Thin slats hold up the middle of a sheet in a laser cutter. They stand across two guide rails and must be set by hand to any place along them. Design the piece that sits on a rail and holds a slat's end; the same piece, alone, also serves as an end stop for a sliding beam pushed by hand.

Heights are from the rail's seat. The rail is 20 wide and 17.5 high, with straight flanks up to about 8. The slat is 3 thick and its end rests at 28; the notches between its teeth go down to 43, and the sheet lies at 50. Between the rails, from 18.5 off each rail's middle, the slat hangs at least 5 lower, so that it cannot slide endways. One end carries up to 100 N. The slat must be in electrical contact with the rail, and must lift out without tools. Slag falls nearby. Seven per machine, 1400 a year.

Electrical contact rules out any coating, so this is bare 6061, milled from bar. It conducts and does not rust.

The piece is a saddle 16 mm long on the rail and 36 mm across it, which leaves 0.5 mm to the step in the slat's underside. A 20.1 mm channel drops over the rail and rests on its top, with the skirts ending 1 mm above the seat. An M4 set screw through one 8 mm skirt presses on the rail's flank at height 5, where it is straight. It locks the rider and makes sure of the contact.

Above the rail, 10.5 mm of solid metal carries the slat. A 3.2 mm slit from 28 up to 42 holds it upright with 0.2 mm of play, so it lifts out by hand. Stopping at 42 keeps the rider below the notches of the teeth, 8 mm under the sheet.

The part in OpenSCAD (millimetres):

```openscad
// Rail rider.

$fn = 96;
eps = 0.01;

RAIL_H = 17.5;
RIDER_W = 16;
RIDER_L = 36;
SLAT_SLOT = 3.2;
SLAT_Z = 28;

function pair(half, centre = 0) = [centre - half, centre + half];

module block(x, y, z) {
    translate([x[0], y[0], z[0]])
        cube([x[1] - x[0], y[1] - y[0], z[1] - z[0]]);
}

difference() {
    block(pair(RIDER_W / 2), pair(RIDER_L / 2), [1, SLAT_Z + 14]);
    block(pair(RIDER_W / 2 + eps), [-10, 10.1], [0, RAIL_H]);
    block(pair(SLAT_SLOT / 2), pair(RIDER_L / 2 + eps), [SLAT_Z, SLAT_Z + 14 + eps]);
    translate([0, 18 + eps, 5])
        rotate([90, 0, 0])
            cylinder(d = 4, h = 8 + eps);
}
```
